- Joins a toothed drive belt to the carriage that it pulls, on each axis of a small dispensing robot.
- Datum: the carriage's underside, and the belt's pitch line below it.
- Carriage: two M3 screws come down through it, 13 mm apart along the belt and 4.38 mm behind the pitch line. They enter the part by 7.4 mm.
- Belt: 10 mm wide, its middle 15 mm below the underside. Its smooth back lies 0.38 mm behind the pitch line and must be backed over ten teeth of 2 mm.
- Clamp plate: presses the belt from the toothed side. Its M4 screw lies midway along the part, 6 mm below the underside, and reaches 5.4 mm into it.
- Room: the guide block stands 9 mm behind the pitch line; the bed is 28 mm below the underside.
- Load: 94 N peak along the belt, either way.
- Indoors, under covers. 900 a year.

The part is a backing face for the belt, hung from two screws. Ten teeth of 2 mm set its length at 20 mm. It reaches 20 mm down, to the belt's lower edge, and stays 8 mm off the bed.

The guide block limits the thickness. At 8 mm the rear face is 8.38 mm behind the pitch line, which leaves 0.6 mm. The M3 threads then lie in the middle of the thickness.

The peak pull acts 15 mm below the joint: 94 x 15 = 1,410 N mm, or about 108 N over screws 13 mm apart. That is light for M3. Threads 9 mm deep take the 7.4 mm of screw with room at the end. The M4 thread runs through between them, with 3 mm of metal to each.

A plain block with threads from two sides suits milling from 6061 in two set-ups, with a jig for the M3 threads. It is tumbled to take off the burrs and needs no coating under the covers.

The part in build123d (millimetres):

```python
"""Belt anchor."""

from build123d import *

PITCH = {3: 0.5, 4: 0.7, 5: 0.8, 6: 1}  # ISO 261 coarse threads
FRONT = (0, -1, 0)
UP = (0, 0, 1)
DOWN = (0, 0, -1)
RAIL_15 = dict(length=270, w=15, h=15, waist=11, pitch=60, holes=5, m=4, head=7.5, sink=5.3, top=28, gap=4.3, wide=34, long=61.4, steel=39.4, bx=26, by=26, deep=5)  # ISO 12090-1 size 15
BELT_BACK = 0.38
CARRIAGE_H = RAIL_15["top"]
ANCHOR_L = 20
ANCHOR_T = 8
ANCHOR_H = 20
ANCHOR_SCREWS = 13
CLAMP_SCREW_H = 22
ANCHOR_V = -BELT_BACK - ANCHOR_T / 2


def place(origin, way=UP, x_way=None):
    """A place whose z axis points along way."""
    return Location(Plane(origin=origin, x_dir=x_way, z_dir=way))


def span(size, centre=0):
    return centre - size / 2, centre + size / 2


def block(xs, ys, zs, mode=Mode.ADD):
    with Locations((sum(xs) / 2, sum(ys) / 2, sum(zs) / 2)):
        Box(abs(xs[1] - xs[0]), abs(ys[1] - ys[0]), abs(zs[1] - zs[0]), mode=mode)


def rounds(points, way, d, length, mode=Mode.ADD):
    with Locations(*[place(p, way) for p in points]):
        Cylinder(d / 2, length, align=(Align.CENTER, Align.CENTER, Align.MIN), mode=mode)


def holes(points, way, d, depth):
    rounds(points, way, d, depth, Mode.SUBTRACT)


def tapped(points, way, m, depth):
    """Blind threads, drilled three pitches deeper."""
    holes(points, way, m, depth)
    holes(points, way, m - PITCH[m], depth + 3 * PITCH[m])


with BuildPart() as anchor:
    block(span(ANCHOR_L), span(ANCHOR_T, ANCHOR_V), (-ANCHOR_H, 0))
    tapped([(u, ANCHOR_V, 0) for u in span(ANCHOR_SCREWS)], DOWN, 3, 9)
    holes([(0, -BELT_BACK, CLAMP_SCREW_H - CARRIAGE_H)], FRONT, 4, ANCHOR_T)

result = anchor.part
```
